- Carries the tail rotor's motor at the end of a helicopter's boom.
- Boom: carbon tube, 35 mm outside, to be bonded. It ends 50 mm ahead of the motor's axis.
- The motor's axis crosses the boom's line at a right angle. Motor: 70 mm across, four M4 threads on an 18 mm square in its base.
- Its 6 mm cable leaves the motor forward, 5.5 mm above the mounting face, and continues inside the boom.
- The blades turn 55 mm from the mounting face and need 13 mm of room to either side of that plane. They pass beside the boom.
- Thrust: 94 N along the motor's axis. Torque: 4.5 N m.
- Outdoors; five a year.

One piece has to be a socket at one end and a flat seat at the other. Both fit in a 44 mm bar of 6061, so the socket is turned and the seat is then milled from both sides.

The socket is 36 mm deep and 35.1 mm wide, which leaves a thin film for the adhesive. The tube stops against a shoulder. A 21 mm hole in that shoulder lets the motor's cable pass straight into the boom. The cable's outside runs 9.5 mm from the boom's line, only 1 mm from the hole's edge. As the boom shakes, a sharp edge could cut the insulation and stop the tail rotor, so both rims of the hole have a 1 mm radius; the rear one is rounded by hand, once the milling has opened it. Where the cable passes them, it wears a heat-shrink sleeve 0.5 mm thick. That leaves 0.5 mm between sleeve and hole, where a 20 mm hole would leave nothing.

The seat is a paddle 6 mm thick, with its face 12 mm to one side of the boom's line. That brings the blades' plane to 43 mm from the line. The blades then stay at least 8 mm from the 44 mm body, with little overhang.

Thrust bends the seat most where it joins the socket, 46 mm from the motor's axis. There 94 N x 46 mm on a segment 10 mm thick gives only about 14 MPa. The cut on the motor's side ends 46 mm ahead of the motor's axis, so the 35 mm radius of the motor clears it.

The part in FreeCAD (millimetres):

```python
"""Tail mount."""

import FreeCAD as App
import Part
from FreeCAD import Vector

CLEAR = {3: 3.4, 4: 4.5, 5: 5.5, 6: 6.6, 8: 9}
LEAD_IN = 0.5
REAR_TUBE = (35, 1.5)
COUPLING_D = 44
BOOM_END, TAIL_S = -2316, -2366
MOUNT_SOCKET, PADDLE, TAIL_MOTOR_HOLES = 36, (-18, -12), 18
MOUNT_BORE, MOUNT_RIM = 21, 1  # the hole for the motor's sleeved cable, and the radius of its rims


def grid(dx, dy, x=0, y=0):
    """The corners of a dx by dy pattern about (x, y); two holes if one pitch is 0."""
    return sorted({(x + i * dx / 2, y + j * dy / 2) for i in (-1, 1) for j in (-1, 1)})


def chamfered(profile):
    """Corners (diameter, z) or (diameter, z, chamfer) of a turned section as points (radius, 0, z)."""
    corners, points = [Vector(p[0] / 2, 0, p[1]) for p in profile], []
    for k, corner in enumerate(corners):
        near = (corners[k - 1], corners[(k + 1) % len(corners)])
        points += [corner + (other - corner).normalize() * profile[k][2] for other in near] if len(profile[k]) > 2 else [corner]
    return points


def half_section(profile):
    points = chamfered(profile)
    return Part.Face(Part.makePolygon(points + [points[0]]))


MOUNT_END = BOOM_END - TAIL_S  # where the tube bottoms, from the motor's axis
TAIL_MOUNT = [(0, -20), (COUPLING_D, -20, 1), (COUPLING_D, MOUNT_END + MOUNT_SOCKET, 2), (REAR_TUBE[0] + 0.1, MOUNT_END + MOUNT_SOCKET, LEAD_IN), (REAR_TUBE[0] + 0.1, MOUNT_END), (MOUNT_BORE, MOUNT_END), (MOUNT_BORE, MOUNT_END - 8), (0, MOUNT_END - 14)]


def make_tail_mount():
    """Along z, the boom's axis, from the motor's axis, which lies along x."""
    mount = half_section(TAIL_MOUNT).revolve(Vector(0, 0, 0), Vector(0, 0, 1), 360)
    mount = mount.cut(Part.makeBox(COUPLING_D, 2 * COUPLING_D, 100, Vector(PADDLE[1], -COUPLING_D, MOUNT_END - 4 - 100)))
    mount = mount.cut(Part.makeBox(COUPLING_D, 2 * COUPLING_D, 100, Vector(PADDLE[0] - COUPLING_D, -COUPLING_D, 20 - 100)))
    rims = [e for e in mount.Edges if isinstance(e.Curve, Part.Circle) and abs(e.Curve.Radius - MOUNT_BORE / 2) < 1e-4]
    mount = mount.makeFillet(MOUNT_RIM, rims)  # both rims of the cable's hole, against chafing
    for y, z in grid(TAIL_MOTOR_HOLES, TAIL_MOTOR_HOLES):
        mount = mount.cut(Part.makeCylinder(CLEAR[4] / 2, COUPLING_D, Vector(-COUPLING_D / 2, y, z), Vector(1, 0, 0)))
    return mount


result = make_tail_mount()
Part.show(result)
```
